An aluminium terminal box, 102 by 76 mm, sits on a flat milled along a round motor tube, and the joint between them must keep out rain. The flat is 43.7 mm wide and 104 mm long. From the middle of the box, along the motor, two M5 screws pass at -35 and 12 mm and an 18 mm hole for the motor's leads at -13 mm, all on the centre line. The screws pull the box down with the joint squeezed by about 15 percent. The motor may run hot enough to trip its 110 °C winding thermostat, and the tube can be oily. We need 150 a year.

Painted metal against a milled flat won't seal by itself, so the joint gets a soft pad over nearly the whole flat. Nitrile rubber stands oil and the tube's warmth. It is 3 mm thick, and a squeeze of 15 percent takes up about 0.45 mm of unevenness.

The pad is 98 by 43 mm with 4 mm corners. The width stays just inside the 43.7 mm flat, so no edge hangs over the tube's curve, and the length stops 2 mm short of the box at each end.

The 18 mm lead hole matches those in the metal, and 5.5 mm holes clear the M5 screws. All three lie inside the outline, so each is sealed all round. The pad is laser-cut from sheet; a cutting die would not pay at 150 a year.

CAD program (CadQuery, mm):

```python
"""Box pad."""

import cadquery as cq

BOX_SIZE = (102, 76, 58)
BOX_PAD = 3
BOX_SCREWS = (-35, 12)
BOX_LEAD_X = -13
BOX_LEAD = 18
BOX_PAD_HALF = 21.5

pad = (
    cq.Workplane("XY")
    .rect(BOX_SIZE[0] - 4, 2 * BOX_PAD_HALF)
    .extrude(BOX_PAD)
    .edges("|Z")
    .fillet(4)
)
pad = pad.cut(cq.Workplane("XY").center(BOX_LEAD_X, 0).circle(BOX_LEAD / 2).extrude(BOX_PAD))
pad = pad.cut(cq.Workplane("XY").pushPoints([(x, 0) for x in BOX_SCREWS]).circle(5.5 / 2).extrude(BOX_PAD))

result = pad
```
